On each side of a tracked mower, a worm reducer drives the sprocket. This plate holds the reducer's inboard face to the welded frame.

All positions are from the sprocket axis, rearward and upward positive:
- Reducer face: four M8 threads, 15 mm deep, on a 95 mm circle at 45 degrees. A hollow shaft of 40 mm diameter stands 4.5 mm proud of the face. It is closed by a 40 mm end plate, 4.8 mm thick, with its bolt beyond.
- An upright web is welded to the front edge at -104.5, from -52 to +48 in height.
- Two cross members, 38.1 wide, meet the inboard side at -62 and +128. They reach from -9 to +48 in height.
- Frame top is at +48.
- Reaction torque: 225 N m peak, either way, together with a push of 1,400 N fore or aft at the axis.
- Wet and muddy; 600 needed a year.

One flat plate can join web, members and reducer, so I laser-cut it from 9.53 mm S235 and weld it in.

The torque puts 225 / (4 × 0.0475) = 1,180 N on each screw and the push 350 N more, together about 20 MPa at most on the plate behind an 8 mm shank. If the web edge alone took the moment, its 100 × 9.53 mm section would see 14 MPa. The thickness also lets the hollow shaft and its end plate lie within the plate.

A 44 mm centre hole clears both by 2 mm all round and leaves the end bolt within reach. The four screw holes are 9 mm. The upper front one is close to the front member: an M8 cap screw's 13 mm head ends 2.9 mm from the member's side, and a fillet weld there would lift it. So I leave that side of the member unwelded from +23 to +44 in height, about 4 mm past the head above and below. The rest of the member's end is welded, and the web edge could carry the moment even without it. Sealant wiped into the open joint before painting keeps water out of the tube.

The front is the full 100 mm deep, to match the web. Behind the reducer the lower edge slopes up to 17 mm below the axis, since only the rear member needs support there. That leaves 11 mm or more under the member and 8 mm behind it for the weld.

The model, in CadQuery:

```python
"""Inner plate. y points rearward and z up, from the machine's origin: the sprocket axis is at y = 542, z = 345."""

import cadquery as cq

T10 = 9.53
CLEAR = {3: 3.4, 4: 4.5, 5: 5.5, 6: 6.6, 8: 9, 10: 11, 14: 15.5, 16: 17.5, 20: 20.5}  # holes that screws pass
RAIL = 57.15
FRAME_TOP = 393
FRAME_BOTTOM = FRAME_TOP - RAIL
RAIL_REAR = 428
REAR_MEMBER = 38.1
REAR_MEMBER_Y = (480, 670)
SPROCKET_Y = 542
SPROCKET_Z = 345
REDUCER_PCD = 95

y0, y1 = RAIL_REAR + T10, REAR_MEMBER_Y[1] + REAR_MEMBER / 2 + 8
# the front member's rear side stays unwelded from z = 368 to 389, to clear the upper front screw's head
plate = (
    cq.Workplane("YZ")
    .workplane(offset=-T10 / 2)
    .polyline([
        (y0, FRAME_TOP),
        (y0, FRAME_TOP - 100),
        (SPROCKET_Y + 60, FRAME_TOP - 100),
        (y1, FRAME_BOTTOM - 8),
        (y1, FRAME_TOP),
    ])
    .close()
    .extrude(T10)
)
for y, z, radius in [(SPROCKET_Y + 60, FRAME_TOP - 100, 40), (y1, FRAME_BOTTOM - 8, 6), (y1, FRAME_TOP, 3)]:
    plate = plate.edges("|X").edges(cq.selectors.NearestToPointSelector((0, y, z))).fillet(radius)

holes = (
    cq.Workplane("YZ", origin=(-T10, SPROCKET_Y, SPROCKET_Z))
    .circle(44 / 2)
    .polarArray(REDUCER_PCD / 2, 45, 360, 4)
    .circle(CLEAR[8] / 2)
    .extrude(2 * T10)
)

result = plate.cut(holes)
```
